- Wipes rail and screw at each end of a carriage. One design for both ends.
- Datum: screw axis y = z = 0; cap face x = 0, outwards +x.
- Rail: walls at y ±21.3 below z -1. Each has an arched track for 3.175 mm balls at y ±21.15, z -5.4, with a 1 mm slot behind it to y ±23.6.
- Screw: 12 mm, left-hand, 5 mm lead, groove for 2.5 mm balls on a 6.15 mm radius, with 45 degree lips that widen it to 3 mm at the crest. At either end the groove passes under the axis at x -1.
- Cap: two bosses at y ±17, z 3, 5.2 mm across and 1.2 mm high.
- Outside: a 0.8 mm steel plate, 41 mm wide with a 15 mm bore, bonded to the rubber and resting on the bosses.
- Stopper stems of 3.2 mm at y ±11, z 0; grease nipple of 4.6 mm at y -10, z 6.
- 250 mm/s, fine dust, grease; low drag.

To wipe a ball groove, the lip must have the groove's own shape, so the seal is moulded and not cut from sheet. NBR withstands grease. It is compression moulded onto the steel plate, which lies in the cavity and stiffens it.

The bore follows the screw's crest and left-hand groove with 0.05 mm of press. Since the groove has the same phase at both ends, one mould serves. The outer edge follows the rail's walls and tracks with 0.1 mm of press, and fills the slots without any. Both presses are small to limit drag, which is still to be measured. The seal's holes leave 0.2 mm around the bosses, more than either press, so the bosses do not centre it: a lip could stand off the screw by up to 0.15 mm on one side. The lips centre it instead: the two screws through the bosses are put in loose, and tightened once the ball screw is in and the carriage is on the rail. This is done before their thread lock sets, and before the housings go onto the rail's ends, while a straight driver has a free way to the screws.

Where the plate ends, the rubber is thinned to lips 0.8 mm thick, so they can flex.

The body is moulded 1.35 mm thick. The bosses hold the plate at 1.2 mm, so the screws squeeze the rubber by 0.15 mm: enough to seal against the cap, without crushing it. A slot open at the top clears the nipple.

The model, in FreeCAD:

```python
"""End seal. Drawn unsqueezed. Its lips wipe the rail's walls and tracks, and the screw's crest and groove."""

import math

import FreeCAD as App
import Part
from FreeCAD import Vector

AXIS_Z = 23  # screw axis over the rail's underside; the seal is drawn about the axis
EDGE = 0.5
RAIL_W = 60
RAIL_H = 22
WALL_IN = 21.3
RELIEF_Y, RELIEF_W = 23.6, 1  # slot behind the tracks
GUIDE_BALL, NUT_BALL = 3.175, 2.5
CONFORMITY = 0.52  # no play: balls are picked by size to suit the grooves
TRACK_Y, TRACK_Z = 21.15, -5.4
SCREW_D, LEAD = 12, 5
BALL_R, MOUTH_W, MOUTH_H = 6.15, 3, 0.4  # ball path, and the 45 degree lips up which the balls leave it
BLOCK_L = 51
BLOCK_W = 42
BLOCK_BOTTOM = -11
BLOCK_CORNER = 1.5
CAP_HOLES = [(-17, 3), (17, 3)]
CAP_X = BLOCK_L / 2
CIRCUITS = [(3.5 * LEAD, 0), (LEAD, 180)]  # ball circuits in the carriage: distance from its middle, and side in degrees; the first sets the groove's phase
CAP_T = 8
CAP_TOP = 9
CAP_BORE = 13
BOSS_D = 5.2
WIPER_T = 1.2
STOPS = [(-11, 0), (11, 0)]
STEM_D = 3.2
RAIL_PRESS, SCREW_PRESS, LIP_T, WIPER_SQUEEZE = 0.1, 0.05, 0.8, 0.15
BACKING_W, BACKING_BORE = BLOCK_W - 1, CAP_BORE + 2
NIPPLE = (-10, 6)
NIPPLE_D = 4.6
SEAL_X = CAP_X + CAP_T


def both_sides(half):
    return half + [(-y, z) for y, z in reversed(half)]


def arch(ball):
    """Radius and centre offset of the gothic arch flanks, which a ball touches at 45 degrees."""
    radius = CONFORMITY * ball
    return radius, (radius - ball / 2) / math.sqrt(2)


def groove_section():
    """Gothic groove with its lips, about the ball's centre; x points away from the screw axis."""
    radius, offset = arch(NUT_BALL)
    bottom = Vector(offset - math.sqrt(radius**2 - offset**2), 0, 0)
    touch = NUT_BALL / 2 / math.sqrt(2)
    # the lip is the line y = x + rise, and meets the flank at (meet - rise / 2, meet + rise / 2)
    crest = SCREW_D / 2 - BALL_R
    rise = MOUTH_W / 2 - crest
    meet = math.sqrt((radius**2 - (rise + 2 * offset) ** 2 / 2) / 2)
    x, y = meet - rise / 2, meet + rise / 2
    outer_x, outer_y = crest + MOUTH_H, MOUTH_W / 2 + MOUTH_H
    return Part.Wire([
        Part.Arc(bottom, Vector(-touch, touch, 0), Vector(x, y, 0)).toShape(),
        Part.makeLine(Vector(x, y, 0), Vector(outer_x, outer_y, 0)),
        Part.makeLine(Vector(outer_x, outer_y, 0), Vector(outer_x, -outer_y, 0)),
        Part.makeLine(Vector(outer_x, -outer_y, 0), Vector(x, -y, 0)),
        Part.Arc(Vector(x, -y, 0), Vector(-touch, -touch, 0), bottom).toShape(),
    ])


def ball_groove(start, end, through, sunk=0):
    """Turns of the helical groove from start to end; it passes under the axis at x = through."""
    radius = BALL_R - sunk
    path = Part.Wire(Part.makeHelix(LEAD, LEAD, radius, 0, True).Edges)
    slope = math.degrees(math.atan2(LEAD, 2 * math.pi * radius))
    across = App.Placement(Vector(radius, 0, 0), App.Rotation(Vector(1, 0, 0), 90 - slope))
    section = groove_section().transformed(across.toMatrix())
    turn = path.makePipeShell([section], True, True)
    first, last = int((start - through) // LEAD) - 1, int((end - through) // LEAD) + 1
    along_x = App.Rotation(Vector(0, 1, 0), 90)
    return [
        turn.transformed(App.Placement(Vector(through + k * LEAD, 0, 0), along_x).toMatrix())
        for k in range(first, last + 1)
    ]


def block_outline(top, width=BLOCK_W):
    side = width / 2
    return both_sides([(side - BLOCK_CORNER, BLOCK_BOTTOM), (side, BLOCK_BOTTOM + BLOCK_CORNER), (side, top - EDGE), (side - EDGE, top)])


def rod(place, diameter, length):
    """Cylinder along the axis from the seal's back face."""
    return Part.makeCylinder(diameter / 2, length, Vector(-WIPER_SQUEEZE, *place), Vector(1, 0, 0))


thick = WIPER_T + WIPER_SQUEEZE

screw = Part.makeCylinder(SCREW_D / 2 - SCREW_PRESS, LEAD, Vector(-LEAD / 2, 0, 0), Vector(1, 0, 0))
screw = screw.cut(ball_groove(-LEAD / 2, LEAD / 2, CIRCUITS[0][0] - SEAL_X, sunk=SCREW_PRESS))

points = [Vector(-WIPER_SQUEEZE, y, z) for y, z in block_outline(CAP_TOP, 2 * (WALL_IN + RAIL_PRESS))]
seal = Part.Face(Part.makePolygon(points + points[:1])).extrude(Vector(thick, 0, 0))

relief = RELIEF_Y - TRACK_Y
lips = []
for y in (-TRACK_Y, TRACK_Y):
    lips.append(rod((y, TRACK_Z), GUIDE_BALL + 2 * RAIL_PRESS, thick))
    lips.append(Part.makeBox(thick, 2 * relief, RELIEF_W, Vector(-WIPER_SQUEEZE, y - relief, TRACK_Z - RELIEF_W / 2)))
seal = seal.multiFuse(lips).removeSplitter()

holes = [rod(place, BOSS_D + 0.4, thick) for place in CAP_HOLES]  # loose: the lips centre the seal before it is clamped
holes += [rod(place, STEM_D, thick) for place in STOPS]
slot_w = NIPPLE_D + 0.4
slot = rod(NIPPLE, slot_w, thick).fuse(
    Part.makeBox(thick, slot_w, 2 * (CAP_TOP - NIPPLE[1]), Vector(-WIPER_SQUEEZE, NIPPLE[0] - slot_w / 2, NIPPLE[1]))
)
for hole in holes + [slot]:
    seal = seal.cut(hole)

backing_t = thick - LIP_T
for y in (-RAIL_W / 2, BACKING_W / 2):
    seal = seal.cut(Part.makeBox(backing_t, (RAIL_W - BACKING_W) / 2, RAIL_H, Vector(-WIPER_SQUEEZE, y, -AXIS_Z)))
seal = seal.cut(rod((0, 0), BACKING_BORE, backing_t))
seal = seal.cut(screw)

result = seal.removeSplitter()
Part.show(result)
```
